A pool cleaner's hose has to be joined to the pipe on top of the machine, by hand and without clamps. Heights are from the ring at the pipe's foot.

- Pipe: tapers from 38.6 mm diameter at the foot to 36 mm at its tip, 32.4 mm up.
- Hose: corrugated polyethylene, 40 mm outside, 33 mm bore; its end has three barbs at 5 mm pitch. It should stay on for good.
- The pipe end should pull off for clearing blockages.
- Water carries stones and leaves up to 14 mm, which must not lodge at the joint.
- Up to 34 kPa of vacuum inside.
- People lift the wet machine by its hose: 40 N.
- Sun, chlorine or salt, up to 35 °C.
- 20,000 a year.

Two hand-made joints without clamps call for a soft sleeve that is smaller than what it grips. TPE is moulded to shape and seals against vacuum by its own stretch.

Both sockets are made 2.1% undersize. The lower one follows the pipe's taper, from 37.8 to 35.1 mm, so it tightens as it is pushed down and lets go once it starts to move. The upper one is straight, 39.2 mm across and 28 mm deep; the hose's three barbs bite into it, which makes it the tighter hold. Grip under the 40 N lift still needs a pull test.

Between the sockets a short shelf has the hose's own 33 mm bore. It stops the hose and leaves only a shallow groove above the pipe's tip. The tip ends 1 mm short of the end of its socket, so the taper seats first.

The wall is about 3.2 mm at both ends, enough to hold its shape under 34 kPa. The cuff is 65 mm long, and each mouth has a lead-in.

The model, in FreeCAD:

```python
"""Cuff. The lower socket grips the taper of the pipe, here called the swivel; the upper one is stretched over the hose, whose ribs bite into it.

z = 0 is the cuff's lower end, 0.4 above the ring, and z points up to the hose. SWIVEL_TIP_Z, RING_TOP and CUFF_Z are heights above the machine's axle.
"""

import FreeCAD as App
import Part
from FreeCAD import Vector

STRETCH = 0.979  # soft sleeves and tyres are moulded at this share of the size that they grip
SWIVEL_D, SWIVEL_TIP_D, SWIVEL_TIP_Z = 39, 36, 104  # taper for a 38 mm pool hose cuff
RING_TOP = 71.6
CUFF_Z, CUFF_LENGTH, CUFF_D, CUFF_SOCKET = 72, 65, 45, 28
HOSE_D = 40
HOSE_BORE = 33


def half_section(*points):
    """The face of a round feature, through (r, z) points."""
    return Part.Face(Part.makePolygon([Vector(r, 0, z) for r, z in (*points, points[0])]))


def taper(z):
    root = SWIVEL_D / 2 - 0.2
    return STRETCH * (root - (z + CUFF_Z - RING_TOP) * (root - SWIVEL_TIP_D / 2) / (SWIVEL_TIP_Z - 0.6 - RING_TOP))


r, seat, tip, hose = CUFF_D / 2, CUFF_LENGTH - CUFF_SOCKET, SWIVEL_TIP_Z - CUFF_Z + 1, STRETCH * HOSE_D / 2
profile = half_section((taper(0) + 0.8, 0), (r - 0.8, 0), (r - 0.4, 0.4), (r + 0.3, CUFF_LENGTH - 0.5), (r - 0.2, CUFF_LENGTH),
                       (hose + 0.8, CUFF_LENGTH), (hose, CUFF_LENGTH - 1), (hose, seat), (HOSE_BORE / 2, seat),
                       (HOSE_BORE / 2, seat - 2), (taper(tip), tip), (taper(1), 1))
cuff = profile.revolve(Vector(0, 0, 0), Vector(0, 0, 1), 360)

result = cuff
Part.show(result)
```
